Please draw the small cap that closes a guide roller on top of a robot and holds its bearing down. There are six per robot, 1200 a year, all in plain view.

Take the top of the bearing's inner ring as zero. The ring has a 10 mm bore and is 15.1 outside. The post inside it ends 0.3 lower and has a 6.6 mm hole; below it is an M6 thread in the deck. The roller's top face is 4 above zero, and nothing should stand above it, since sleeves and straps brush past.

Round your cap turns a circlip, whose lugs come in to 8.9 from the axis. The cap must clamp the ring with about 6 kN and must not touch anything that turns. It gets wiped with cleaners.

The room is a well 4 mm deep and less than 18 mm across, so the cap is a disc of 15 mm diameter and 4 mm thickness. It covers the inner ring, clears the circlip's lugs by 1.4 mm, and ends flush with the roller.

A normal screw head would stand out, so the cap is countersunk at 90 degrees for an M6 screw. The sink is 13.4 mm wide and 3.4 mm deep, which fits in the 4 mm and leaves a narrow rim. The underside is flat and bears on the ring only, because the post stops short of it.

I turn it from stainless 303 bar: it is in view, gets wiped, and a coating would chip under the screw. The upper edge has a 0.3 mm chamfer for the sleeves. Drilling, sinking and parting off are all turning work, with facing to length as the last cut.

The model, in build123d:

```python
"""Roller cap."""

from build123d import *

CLEAR = {3: 3.4, 4: 4.5, 5: 5.5, 6: 6.6, 8: 9, 10: 11, 12: 13.5}
SINK = 2.24  # ISO 10642 head, in thread diameters
POST_D = 15
POST_CAP = 4
UP = (Align.CENTER, Align.CENTER, Align.MIN)


def sunk_holes(places, size, clear=None):
    """Clearance holes for ISO 10642 screws."""
    with Locations(*places):
        CounterSinkHole((clear or CLEAR[size]) / 2, SINK * size / 2, counter_sink_angle=90)


def disc(diameter, low, high, mode=Mode.ADD):
    with Locations((0, 0, low)):
        Cylinder(diameter / 2, high - low, align=UP, mode=mode)


def rims(builder, *which):
    """The round edges about the z axis, each given as (diameter, height)."""
    return [e for e in builder.edges().filter_by(GeomType.CIRCLE) for d, z in which if abs(2 * e.radius - d) < 0.005 and (e.arc_center - Vector(0, 0, z)).length < 0.005]


diameter = POST_D
thickness = POST_CAP

with BuildPart() as washer:
    disc(diameter, 0, thickness)
    chamfer(rims(washer, (diameter, thickness)), 0.3)
    sunk_holes([(0, 0, thickness)], 6)

result = washer.part
```
